Each jaw of a parallel gripper is moved by a toothed bar, driven by a pinion between the jaws. Datum: the middle of the jaw's carriage on the rail's centreline; x toward the pinion, y sideways.

- Pinion: 14 teeth, module 1.25, 20°, on the centreline. Its axis is at x = 23 with the jaw shut and x = 70.5 with it open. Its teeth are shifted outward by 0.25 mm, so the rack's reference line is at y = 9.
- Carriage: a leg covers x = ±12.5, y = 14.3 to 21.5, with M3 threads at (±7, 18) in its underside.
- Room: 4 mm below the leg's face. A fixed spine reaches y = 5.7 and a guard's wall stands at y = 25.
- Fully open, the rack's rear end meets a stop at x = −13.5.
- Drive force 80 N.
- 800 a year.

With the jaw open, the pinion works 58 mm beyond the carriage's leg, so the rack is a cantilever. The teeth push it sideways with 80 × tan 20° = 29 N and pull with 80 N, 5 mm off the middle of the bar. On the 6.8 × 3 mm left behind the tooth roots that gives about 90 MPa, which 42CrMo4 carries easily.

The bar is 3 mm thick, inside the 4 mm of room, and runs from x = −13.5 to 77, so there are still teeth past the pinion at full opening. Its tooth tips lie at y = 7.75, 2 mm clear of the spine. The back is at y = 17.4, and beside the carriage it widens to 22.5 as a tab for the screws.

Two countersunk M3 screws keep the underside flush. The square rear end doubles as the opening stop, so no separate stop piece is needed.

The blank is milled from flat bar, then the teeth are cut, with gaps 0.06 mm wider than nominal for backlash. Blackening protects it.

The part in CadQuery (millimetres):

```python
"""Rack."""

from math import pi, radians, tan
import cadquery as cq

CLEAR = 3.4
SINK_D = 6.72
MODULE, TEETH, SHIFT, BACKLASH, PRESSURE = 1.25, 14, 0.2, 0.06, 20
RACK_T, RACK_REACH, RACK_BACK, RACK_TAB, RACK_SCREW_Y, RACK_GAPS = 3, 77, 17.4, 22.5, 18, range(-8, 14)
RACK_LINE = MODULE * (TEETH / 2 + SHIFT)
CARRIAGE_W = 25
JAW_X = 23
COLUMN = 7
RACK_TAIL = 13.5


def rack_blank():
    """X = 0 is the middle of its carriage, Y = 0 the rail's centre line."""
    half, tips = CARRIAGE_W / 2, RACK_LINE - MODULE
    return (
        cq.Workplane("XY")
        .polyline([(-RACK_TAIL, tips), (RACK_REACH, tips), (RACK_REACH, RACK_BACK), (half, RACK_BACK), (half, RACK_TAB), (-RACK_TAIL, RACK_TAB)])
        .close()
        .extrude(RACK_T)
        .edges("|Z")
        .filter(lambda e: e.Center().y > RACK_LINE)
        .fillet(2.2)
        .faces("<Z")
        .workplane(origin=(0, RACK_SCREW_Y, 0))
        .pushPoints([(-COLUMN, 0), (COLUMN, 0)])
        .cskHole(CLEAR, SINK_D, 90)
    )


half, lean = (pi * MODULE / 2 + BACKLASH) / 2, tan(radians(PRESSURE)) * 1.25 * MODULE
gap = (
    cq.Workplane("XY")
    .polyline([(-half - lean, -1.25 * MODULE), (half + lean, -1.25 * MODULE), (half - lean, 1.25 * MODULE), (lean - half, 1.25 * MODULE)])
    .close()
    .extrude(RACK_T)
)
gaps = (
    cq.Workplane("XY")
    .pushPoints([(JAW_X + k * pi * MODULE, RACK_LINE) for k in RACK_GAPS])
    .eachpoint(lambda loc: gap.val().moved(loc))
)

result = rack_blank().cut(gaps)
```
